A pool cleaner's fin swings on two pivots that lie in half-round saddles in the underside of the shell. Please design what closes one of them from below and anchors its return spring.

Datum: the pivot's axis, midway between the shell's two saddles. The shell's faces end at axis height. The journals are 12 mm in diameter inboard and 10 outboard, starting 7.75 and 8.35 from the datum, and want 0.4 of play. Between them the pivot has a radius of 7. Bosses with pilots for 2.9 screws are 28 to each side, across the axis.

The tension spring, 5 mm in diameter, hangs 15.25 inboard of the datum. Its lower hook must bear 45.4 below the axis, where pliers can reach it; it pulls 1.1 to 2.2 N. The filter lies 49 below. The fin can press down with 20 N, or push level with 60 N, which the shell shares. Wet, shaded. 60,000 a year.

One moulding can be both bearing cap and spring anchor, which saves a bracket. It is a cup with 2.5 mm walls, whose two end walls carry the lower halves of the saddles, 12.4 and 10.4 mm in bore. Even if the level 60 N came on these half saddles alone, (6 + 5) × 2.5 mm would bear it at 2.2 MPa. ABS is enough for that in the shade.

The cup is 8.5 mm deep inside, so the pivot's 7 mm radius turns free. Ears 2.5 thick reach out to the two screws.

From the inboard wall a leg hangs down, 10.3 mm wide where it leaves the cup and 5 at its foot. It ends in a horn 2.2 mm wide with a notch 0.8 deep in its underside, where the hook can't slide off. The spring hangs in the open beside the leg. The horn's underside is 46.2 below the axis, 2.8 above the filter.

The model, in CadQuery:

```python
"""End cap. The lower half of a pivot's two saddles. Its leg holds the spring in the open, where pliers reach it.
Z is up, and the pivot's axis runs along Y, with inboard toward -Y. The brief's datum is at (0, 93.75, 120)."""

import math
import cadquery as cq

DRAFT = 1.0
DEEP_DRAFT = 0.6  # on the leg
WALL = 2.5
CLEAR = 3.3
PIVOT_Z = 120
SLOT_Y = (85, 102.5)
JOURNAL_D = (12, 10)
JOURNAL_PLAY = 0.4
CAP_HALF, CAP_FLOOR_Z, CAP_SCREW_X = 22, 111.5, 28
SPRING_Y = 78.5
HORN_Z = (73.8, 77)
HORN_W = 2.2
HORN_NOTCH = 0.8


def slope(degrees):
    return math.tan(math.radians(degrees))


SLOT_MID = sum(SLOT_Y) / 2


def saddle(d, reach):
    """The bore of one of the pivot's journals; a positive reach runs inboard."""
    return cq.Workplane("XZ", origin=(0, SLOT_MID, PIVOT_Z)).circle((d + JOURNAL_PLAY) / 2).extrude(reach)


def cap_body(less=0):
    """The end cap's cup on the +Y side."""
    floor, depth = CAP_FLOOR_Z - WALL + less, SLOT_Y[1] - SLOT_Y[0] + 2 * (WALL - less)
    return (
        cq.Workplane("XY", origin=(0, SLOT_MID, floor))
        .rect(2 * (CAP_HALF - less), depth - 2 * (PIVOT_Z - floor) * slope(DRAFT))
        .workplane(offset=PIVOT_Z - floor)
        .rect(2 * (CAP_HALF + WALL - less), depth)
        .loft(ruled=True)
    )


def cap_leg(y0, y1):
    """The leg that hangs from the end cap's inner wall, between two places across; it leans inboard."""
    height = PIVOT_Z - HORN_Z[0]
    lean = height * slope(DEEP_DRAFT)
    return (
        cq.Workplane("XY", origin=(0, (y0 + y1) / 2 - lean, HORN_Z[0]))
        .rect(5, y1 - y0)
        .workplane(offset=height)
        .center(0, lean)
        .rect(12, y1 - y0)
        .loft(ruled=True)
    )


def screw_flange(length, width, r):
    """The rounded flange under the pivot's plane; it narrows downward."""
    less = WALL * slope(DRAFT)
    top = cq.Sketch().rect(length, width).vertices().fillet(r).reset()
    bottom = cq.Sketch().rect(length - 2 * less, width - 2 * less).vertices().fillet(r - less).reset()
    return (
        cq.Workplane("XY", origin=(0, SLOT_MID, PIVOT_Z - WALL))
        .placeSketch(bottom, top.moved(cq.Location(cq.Vector(0, 0, WALL))))
        .loft(ruled=True)
    )


LEG_Y = (SLOT_Y[0] - WALL - 0.1, SLOT_Y[0])

low, high = HORN_Z
horn_y = (SPRING_Y - 2.6, LEG_Y[0] + 1)
horn = (
    cq.Workplane("XY", origin=(0, sum(horn_y) / 2, low))
    .rect(HORN_W, horn_y[1] - horn_y[0])
    .extrude(high - low, taper=DRAFT)
)
notch = cq.Workplane("XY", origin=(0, SPRING_Y, low)).rect(2 * HORN_W, 2).extrude(HORN_NOTCH, taper=35)
screws = (
    cq.Workplane("XY", origin=(0, SLOT_MID, PIVOT_Z - 4))
    .pushPoints([(CAP_SCREW_X, 0), (-CAP_SCREW_X, 0)])
    .circle(CLEAR / 2)
    .extrude(5)
)

cap = (
    cap_body()
    .union(cap_leg(*LEG_Y))
    .union(horn)
    .union(screw_flange(2 * (CAP_SCREW_X + 4.5), 9, 4))
    .cut(cap_body(WALL))
    .cut(saddle(JOURNAL_D[0], 15))
    .cut(saddle(JOURNAL_D[1], -15))
    .cut(notch)
    .cut(screws)
)

result = cap
```
